The body of a vacuum gate valve is a flat 304L box, open at one end: 196 × 44 mm outside, 184 × 32 mm inside. That end needs a face to which a removable bonnet bolts. The gate and its carriage, 182.6 mm wide, go in and out through it for service. The carriage's wheels run between a rail along each side wall, 4 mm wide with its top 1.7 mm below the centre, and a track along each edge of the roof, 8 mm wide and 1 mm thick. Rails and tracks reach the open end.

All sizes are from the opening's centre. The bonnet is 232 × 70 mm and 12 mm thick. Its O-ring groove runs round the opening, from 190 × 38 mm inside to 198 × 46 mm outside, with corner radii of 7 and 11 mm. Its ten M6 × 20 screws stand at 36 and 108 mm to each side, 28.5 mm above and below, and at 108 mm on the centreline.

An air cylinder on the bonnet pushes the gate shut and so pulls the bonnet off with up to 0.55 × π/4 × 63² = 1,710 N when the valve is vented. Inside is high vacuum, 1 × 10⁻⁶ mbar. We make 30 a year.

What matters is a flat, leak-tight face round an opening that the carriage clears by only 0.7 mm a side. The opening is therefore 184 × 32 mm, flush with the body's inside. The flange adds no step to catch the carriage, whose wheels need only be lined up with the rails and tracks on the way in, and the joint can be TIG-welded from the vacuum side, where a gap would trap air.

The flange is laser-cut from ground 304L plate, the body's own steel. The ground surface, checked for flatness after welding, serves as the seal face, with about 3 mm of land between the opening and the O-ring groove, and 1.5 mm at the corners.

Its outline matches the bonnet, 232 × 70 mm with 4 mm corners. The ten M6 threads lie outside the O-ring, so they can be tapped right through without a leak. They also lie outside the body's walls.

At 12 mm thick it takes the 8 mm of screw that comes through the bonnet, and no tip shows behind. The cylinder's pull is 1,710 / 10 = 171 N a screw, light for M6.

The part in build123d (millimetres):

```python
"""Bonnet flange."""

import math
from build123d import *

GATE_H = 70
GATE_W = 196
GATE_BODY_H = 44
GATE_WALL = 6
GATE_ROOM = (GATE_W - 2 * GATE_WALL, GATE_BODY_H - 2 * GATE_WALL)
BONNET = (232, GATE_H, 4)
BONNET_T = 12
BONNET_PITCH = (72, 57)
BONNET_SCREWS = [(BONNET_PITCH[0] * (k - 1.5), z) for z in (-BONNET_PITCH[1] / 2, 0, BONNET_PITCH[1] / 2) for k in (range(4) if z else (0, 3))]
ADD, CUT = Mode.ADD, Mode.SUBTRACT


def corners(w, h, x=0, y=0):
    return [(x + i * w / 2, y + j * h / 2) for i, j in ((-1, -1), (1, -1), (1, 1), (-1, 1))]


def rounded(w, h, r, x=0, y=0):
    return [(*p, r) for p in corners(w, h, x, y)]


def pegs(d, points, a, b, plane=Plane.XY, mode=ADD):
    """Cylinders at points of the plane, from a to b along its normal."""
    with Locations(*[plane.location * Pos(u, v, (a + b) / 2) for u, v in points]):
        Cylinder(d / 2, abs(b - a), mode=mode)


def holes(d, points, a, b, plane=Plane.XY):
    pegs(d, points, a, b, plane, CUT)


def bent_line(points, radii, closed=False):
    """Straights through the points, each corner rounded to its radius."""
    points, knots = [Vector(*p) for p in points], []
    for k, (p, r) in enumerate(zip(points, radii)):
        if not r:
            knots.append((p, None, p))
            continue
        back, on = (points[k - 1] - p).normalized(), (points[(k + 1) % len(points)] - p).normalized()
        half = math.radians(back.get_angle(on)) / 2
        knots.append((p + back * (r / math.tan(half)), p + (back + on).normalized() * (r / math.sin(half) - r), p + on * (r / math.tan(half))))
    with BuildLine() as line:
        for k, (first, middle, last) in enumerate(knots):
            if middle is not None:
                ThreePointArc(first, middle, last)
            following = knots[(k + 1) % len(knots)][0]
            if (closed or k + 1 < len(knots)) and (following - last).length > 1e-6:
                Line(last, following)
    return line.wire()


def outline(points):
    """A face from corners (u, v) or (u, v, radius)."""
    return Face(bent_line([p[:2] for p in points], [p[2] if len(p) > 2 else 0 for p in points], closed=True))


def prism(points, a, b, plane=Plane.XY, mode=ADD):
    extrude(plane.offset(a) * outline(points), b - a, dir=plane.z_dir, mode=mode)


with BuildPart() as p:
    prism(rounded(*BONNET), 0, BONNET_T)
    prism(rounded(*GATE_ROOM, 0.3), 0, BONNET_T, mode=CUT)
    holes(6, BONNET_SCREWS, 0, BONNET_T)

result = p.part
```
